End frame at the drive end of a servo motor. It carries the front bearing and fixes the motor to the machine. Distances run backwards from the mounting face.

- Machine: 180 mm spigot bore, at least 4 mm deep; four M12 bolts on 215 mm at 45°, put in from behind with a spanner.
- Bearing, 85 mm outside: from 18 to 37 mm. A ring plate behind it clamps it with four M5 screws on 94 mm at 45°.
- Shaft seal 55 × 7 mm: front face at 3.5 mm. Shaft 40 mm there.
- Housing: joint at 71 mm, 192 mm square with 21 mm bevels; its 183 mm register enters 8 mm and carries a 2 mm O-ring that seals in the bore. Four M8 threads on 215 mm at 45°.
- Windings reach forward to 53 mm, 162 mm across.
- M8 eye bolt on top at 20 mm, 39 mm left seen from the machine.
- Loads: 140 Nm; 3.8 kN across the bearing and 0.8 kN along it; 470 N at the eye bolt.
- Coolant splash, about 110 °C. 3,000 a year.

The two screw sets share one circle, so each corner becomes an open pocket between a 13 mm flange and a 12 mm ear. The M8 heads pass through the 14 mm flange holes to the ears. The M12 bolts then go in from behind, onto seats milled to leave 12 mm of flange and 14 mm of room round each bolt.

This hollow shape suits A356, gravity die cast in a steel mould, with 1.5° of draft inside. A dish in front and a room behind leave a 6 mm floor, with four 5 mm ribs from hub to wall.

Bearing seat and register are turned in one chucking, so the rotor runs true to the housing. The hub ends 0.25 mm short of the bearing's rear face, so the ring plate clamps the bearing and not the hub. The M5 heads sit in 9.5 mm counterbores that take copper sealing washers, because their holes lead into the motor.

CAD program (FreeCAD, mm):

```python
"""Front shield. z = 0 is the mounting face and z points to the machine, so distances behind the face are negative; y is up, and EYE_Y is laid along x."""

import FreeCAD as App
import Part
from FreeCAD import Vector
from math import radians, sin, tan

SIDE, BEVEL = 192, 21
HALF = SIDE / 2
FRONT_JOINT_AT = -71
DRAFT, EDGE_BREAK = 1.5, 0.4
PITCH = {3: 0.5, 4: 0.7, 5: 0.8, 6: 1, 8: 1.25, 12: 1.75}
CLEAR = {3: 3.4, 4: 4.5, 5: 5.5, 6: 6.6, 8: 9}
TAP_DRILL = {3: 2.5, 4: 3.3, 5: 4.2, 6: 5, 8: 6.8, 12: 10.2}
FLANGE_T, SPIGOT_D, SPIGOT_H, BOLT_R, BOLT_HOLE = 13, 180, 4, 215 / 2, 14
EAR_T = 12
POCKET_FILLET = 6
BOLT_FILLET = 2.5
BOLT_CHAMFER = 0.5
BOLT_SEAT_AT, BOLT_ROOM, SCALLOP_D, SCALLOP_L = -12, 14, 80, 20  # flat seat, and room round each M12 bolt for washer and spanner
DISH_R, DISH_AT, BOSS_R, BOSS_AT, NOSE_R, NOSE_AT = 85.5, -9, 55, -6, 41, -3
EYE_Y = -39
EYE_AT = -20
EYE_TAP = 15
RETAINER_R, RETAINER_SEAT_AT, CBORE_D = 47, -9.5, 9.5
WALL, ROOM_R = 6, 89
REGISTER_D = 183
REGISTER_L = 8
LEAD_IN, LEAD_IN_L = 1, 2  # half of each is cut at the mouths of the bearing's and the seal's seats: 0.5 on the radius, 1 long
FRONT_BEARING, FRONT_BEARING_AT = (45, 85, 19), -37  # 6209, fixed
SEAL = (40, 55, 7)
RETAINER_NIP = 0.25


def outline(points):
    """A face through the points, as (x, z) at y = 0; a third number rounds that corner."""
    corners = [Vector(p[0], 0, p[1]) for p in points]
    bends = []
    for i, (corner, point) in enumerate(zip(corners, points)):
        if len(point) == 2:
            bends.append([corner])
            continue
        radius = point[2]
        before = (corners[i - 1] - corner).normalize()
        after = (corners[(i + 1) % len(corners)] - corner).normalize()
        half_angle = before.getAngle(after) / 2
        setback = radius / tan(half_angle)
        middle = corner + (before + after).normalize() * (radius / sin(half_angle) - radius)
        bends.append([corner + before * setback, middle, corner + after * setback])
    edges = []
    for i, bend in enumerate(bends):
        edges.append(Part.makeLine(bends[i - 1][-1], bend[0]))
        if len(bend) == 3:
            edges.append(Part.Arc(*bend).toShape())
    return Part.Face(Part.Wire(edges))


def revolved(points):
    """A round piece from half its section, as (radius, z)."""
    return outline(points).revolve(Vector(0, 0, 0), Vector(0, 0, 1), 360)


def around(shape, start=0):
    """Four copies of the shape round the z axis."""
    return [shape.rotated(Vector(0, 0, 0), Vector(0, 0, 1), start + 90 * i) for i in range(4)]


def drilled(d, depth, x, z=0):
    return Part.makeCylinder(d / 2, depth, Vector(x, 0, z - depth))


def tapped(size, depth, at, into):
    return [Part.makeCylinder(size / 2, depth, at, into),
            Part.makeCylinder(TAP_DRILL[size] / 2, depth + 2.5 * PITCH[size], at, into)]


BODY = [(HALF, HALF - BEVEL), (HALF - BEVEL, HALF), (BEVEL - HALF, HALF), (-HALF, HALF - BEVEL),
        (-HALF, BEVEL - HALF), (BEVEL - HALF, -HALF), (HALF - BEVEL, -HALF), (HALF, BEVEL - HALF)]
HUB_END_AT = FRONT_BEARING_AT + RETAINER_NIP
POCKET_AT = FRONT_JOINT_AT + EAR_T


def rib_outline(start, end, width, z):
    return Part.makePolygon([Vector(start, -width / 2, z), Vector(end, -width / 2, z), Vector(end, width / 2, z),
                             Vector(start, width / 2, z), Vector(start, -width / 2, z)])


def slot_outline(x, y, length, width, z):
    """A slot along y, centred on (x, y)."""
    r = width / 2
    low, high = y - length / 2 + r, y + length / 2 - r
    return Part.Wire([
        Part.Arc(Vector(x + r, high, z), Vector(x, high + r, z), Vector(x - r, high, z)).toShape(),
        Part.makeLine(Vector(x - r, high, z), Vector(x - r, low, z)),
        Part.Arc(Vector(x - r, low, z), Vector(x, low - r, z), Vector(x + r, low, z)).toShape(),
        Part.makeLine(Vector(x + r, low, z), Vector(x + r, high, z)),
    ])


def front_shield_body():
    """The front shield before its seats and holes; z = 0 is the flange face."""
    lean, floor, hub = tan(radians(DRAFT)), DISH_AT - WALL, FRONT_BEARING[1] / 2 + WALL
    pocket = [(HALF, -FLANGE_T - 0.5, BOLT_FILLET), (HALF + 30, -FLANGE_T + 0.2), (HALF + 30, POCKET_AT), (HALF, POCKET_AT + 0.7, POCKET_FILLET)]
    body = Part.Face(Part.makePolygon([Vector(x, y, 0) for x, y in BODY + BODY[:1]])).extrude(Vector(0, 0, FRONT_JOINT_AT))
    body = body.cut(around(outline(pocket).translated(Vector(0, HALF, 0)).extrude(Vector(0, -SIDE, 0)), 45))
    eye = Part.makeCone(11.5, 11, 14, Vector(EYE_Y, HALF - 14, EYE_AT), Vector(0, 1, 0))
    body = body.fuse(eye).removeSplitter()
    spigot = revolved([(0, 0), (SPIGOT_D / 2, 0), (SPIGOT_D / 2, SPIGOT_H - 0.5), (SPIGOT_D / 2 - 0.5, SPIGOT_H), (0, SPIGOT_H)])
    body = body.fuse(spigot).removeSplitter()
    body = body.cut(revolved([(0, SPIGOT_H), (DISH_R, SPIGOT_H), (DISH_R - 0.7, DISH_AT, 1.5), (BOSS_R, DISH_AT, 2), (BOSS_R - 3, BOSS_AT, 2),
                              (NOSE_R + 0.3, BOSS_AT, 0.8), (NOSE_R, NOSE_AT, 0.8), (0, NOSE_AT)]))
    body = body.cut(revolved([(0, FRONT_JOINT_AT), (ROOM_R, FRONT_JOINT_AT), (ROOM_R + (FRONT_JOINT_AT - floor) * lean, floor, 3),
                              (hub + 0.6, floor, 3), (hub, HUB_END_AT), (0, HUB_END_AT)]))

    root = floor + 1
    boss_h = root - HUB_END_AT
    bosses = around(Part.makeCone(6.5 - boss_h * lean, 6.5, boss_h, Vector(RETAINER_R, 0, HUB_END_AT)), 45)
    body = body.multiFuse(bosses).removeSplitter()

    inset = 15 * lean
    rib = Part.makeLoft([rib_outline(hub - 3, ROOM_R + 3, 5, root),
                         rib_outline(hub - 3 + inset, ROOM_R + 3 - inset, 5 - 2 * inset, root - 15)], True, True)
    eye_rib = Part.makeLoft([slot_outline(EYE_Y, HALF - 15, 20, 16, root),
                             slot_outline(EYE_Y, HALF - 15, 20 - 2 * inset, 16 - 2 * inset, root - 15)], True, True)
    body = body.multiFuse(around(rib) + [eye_rib]).removeSplitter()
    body = body.cut(around(drilled(7, 0.3, RETAINER_R + 0.5, BOSS_AT)))  # ejector pads
    return body.removeSplitter()


def register_bore(z, way):
    return [(0, z), (REGISTER_D / 2 + 0.7, z), (REGISTER_D / 2, z + way * 1.5), (REGISTER_D / 2, z + way * (REGISTER_L + 0.5)), (0, z + way * (REGISTER_L + 0.5))]


SEAT_AT = FRONT_BEARING_AT + FRONT_BEARING[2]
SEAL_AT = NOSE_AT - SEAL[2] - 0.5
RELIEF_R, RELIEF_AT, THROAT_R = 38, -13, 23
BEARING_SEAT = [(FRONT_BEARING[1] / 2 + LEAD_IN / 2, HUB_END_AT), (FRONT_BEARING[1] / 2, HUB_END_AT + LEAD_IN_L / 2), (FRONT_BEARING[1] / 2, SEAT_AT),
                (RELIEF_R, SEAT_AT), (RELIEF_R, RELIEF_AT), (THROAT_R, RELIEF_AT)]
SEAL_SEAT = [(SEAL[1] / 2 + LEAD_IN / 2, NOSE_AT), (SEAL[1] / 2, NOSE_AT - LEAD_IN_L / 2), (SEAL[1] / 2, SEAL_AT)]
SCALLOP_R = BOLT_R - BOLT_ROOM + SCALLOP_D / 2

shield = front_shield_body()

# outer edge of the flange face and inner edge of the spigot
rims = [e for e in shield.Edges
        if (isinstance(e.Curve, Part.Line) and abs(e.CenterOfMass.z) < 0.01)
        or (isinstance(e.Curve, Part.Circle) and abs(e.Curve.Radius - DISH_R) < 0.01 and abs(e.CenterOfMass.z - SPIGOT_H) < 0.01)]
shield = shield.makeChamfer(EDGE_BREAK, rims)

shield = shield.cut(revolved(register_bore(FRONT_JOINT_AT, 1)))
shield = shield.cut(revolved([(0, HUB_END_AT), *BEARING_SEAT, (THROAT_R, SEAL_AT), *SEAL_SEAT[::-1], (0, NOSE_AT)]))
shield = shield.cut(around(drilled(SCALLOP_D, SCALLOP_L, SCALLOP_R, BOLT_SEAT_AT), 45)).removeSplitter()
seat_edges = [e for e in shield.Edges
              if isinstance(e.Curve, Part.Line) and abs(e.CenterOfMass.z - BOLT_SEAT_AT) < 0.01]
shield = shield.makeChamfer(EDGE_BREAK, seat_edges)

countersink = BOLT_HOLE / 2 + BOLT_CHAMFER
shield = shield.cut(around(drilled(BOLT_HOLE, -POCKET_AT, BOLT_R), 45))  # also faces the seat of the shield screw
shield = shield.cut(around(drilled(CLEAR[8], -FRONT_JOINT_AT, BOLT_R), 45))
shield = shield.cut(around(Part.makeCone(0, countersink, countersink, Vector(BOLT_R, 0, -countersink)), 45))

shield = shield.cut(around(drilled(CBORE_D, -RETAINER_SEAT_AT, RETAINER_R), 45))
shield = shield.cut(around(drilled(CLEAR[5], -FRONT_BEARING_AT, RETAINER_R), 45))

for hole in tapped(8, EYE_TAP, Vector(EYE_Y, HALF, EYE_AT), Vector(0, -1, 0)):
    shield = shield.cut(hole)

result = shield.removeSplitter()
Part.show(result)
```
